- Holds two wheels in line under one corner of a camera dolly.
- Datum: middle of the rail's top, halfway between the wheels; y along the rail, z up.
- Wheels: 60 mm across, 34.8 mm wide with spacers; axles at y ±50, z 30. The axles are shoulder screws, 12 mm × 60 with M10 × 16 thread.
- Deck: its underside is at z 85; M8 screws come down at 24 × 120 mm.
- Side rollers or keepers hang on M8 screws at x ±34, y 0, from a face at z 5.
- One bumper plate, on the end that faces out from the dolly along the track, so at +y or -y by corner: M6 at x ±30, z 45. A switch plate on the side: M6 at y ±15, z 65.
- Load: 800 N down at worst, with the dolly braking. Dry stage floors.
- One design for all four corners; 16 a year.

Everything on this piece must lie true to the wheels, so I mill it from one block of 6061 rather than screw plates together. It is a channel, 85 × 170 × 80 mm, open below.

The slot is 35 mm wide, 0.2 mm more than wheel and spacers, so that they slip in and turn freely. The cheeks are 25 mm: one cheek plus the slot makes the axle's 60 mm shoulder, which then bears on the far cheek while its M10 thread holds there. Seat and thread are cut in line from one side, so the axles run parallel.

The slot is 60 mm high and leaves 5 mm over the wheels. The 20 mm roof above takes the deck's M8 threads at full depth. The cheeks' undersides take the roller screws, 20 mm deep. Bumper threads are cut at both ends, so the same block fits any corner when turned round.

CAD program (CadQuery, mm):

```python
"""Bogie. A channel over two wheels. The axles go in from -x. z = 0 is its underside, 5 above the rail's top."""

import cadquery as cq

PITCH = {3: 0.5, 4: 0.7, 5: 0.8, 6: 1, 8: 1.25, 10: 1.5}
CORE = {3: 2.5, 4: 3.3, 5: 4.2, 6: 5, 8: 6.8, 10: 8.5}
LEAD_IN = 0.5
RAIL_Z = 20
RAIL_H = 75
RAIL_HEAD = (32, 14)
RAIL_TOP = RAIL_Z + RAIL_H
DECK_Z = 180
BOGIE = (85, 170, 80)
BOGIE_SCREWS = (24, 120)
WHEEL_D = 60
WHEEL_W = 30
WHEEL_BASE = 100
WHEEL_SPACER = 2.5
WHEEL_Z, BOGIE_Z = RAIL_TOP + WHEEL_D / 2, DECK_Z - BOGIE[2]
BOGIE_SLOT, BOGIE_SLOT_H = WHEEL_W + 2 * WHEEL_SPACER, 60
AXLE_D = 12
ROLLER_D = 36
ROLLER_X = (RAIL_HEAD[0] + ROLLER_D) / 2
BUMPER_SCREWS = (60, 140)
SWITCH_HOLES = [(-15, 160), (15, 160)]
UP = (0, 0, 1)
DOWN = (0, 0, -1)
RIGHT = (1, 0, 0)
LEFT = (-1, 0, 0)
SIDES = (-1, 1)


def facing(body, at, normal, x):
    return body.copyWorkplane(cq.Workplane(cq.Plane(origin=at, xDir=x, normal=normal)))


def tapped(face, points, m, depth):
    """A blind thread, drilled three pitches deeper."""
    return (
        face.pushPoints(points).hole(m, depth)
        .pushPoints(points).hole(CORE[m], depth + 3 * PITCH[m])
    )


bogie = (
    cq.Workplane("XY")
    .box(*BOGIE, centered=(True, True, False))
    .cut(cq.Workplane("XY").box(BOGIE_SLOT, BOGIE[1], BOGIE_SLOT_H, centered=(True, True, False)))
)

axles = [(0, s * WHEEL_BASE / 2) for s in SIDES]
bogie = (
    facing(bogie, (-BOGIE[0] / 2, 0, WHEEL_Z - BOGIE_Z), LEFT, UP)
    .pushPoints(axles)
    .cskHole(AXLE_D, AXLE_D + 2 * LEAD_IN, 90, depth=BOGIE[0] / 2)
    .pushPoints(axles)
    .hole(10, BOGIE[0])
)

bogie = (
    facing(bogie, (0, 0, BOGIE[2]), UP, RIGHT)
    .rarray(*BOGIE_SCREWS, 2, 2)
    .hole(8, BOGIE[2] - BOGIE_SLOT_H)
)

bogie = tapped(facing(bogie, (0, 0, 0), DOWN, RIGHT), [(s * ROLLER_X, 0) for s in SIDES], 8, 20)

bogie = tapped(
    facing(bogie, (BOGIE[0] / 2, 0, 0), RIGHT, (0, 1, 0)),
    [(y, z - BOGIE_Z) for y, z in SWITCH_HOLES],
    6,
    13,
)

for e in SIDES:
    bogie = tapped(
        facing(bogie, (0, e * BOGIE[1] / 2, BUMPER_SCREWS[1] - BOGIE_Z), (0, e, 0), RIGHT),
        [(s * BUMPER_SCREWS[0] / 2, 0) for s in SIDES],
        6,
        13,
    )

result = bogie
```
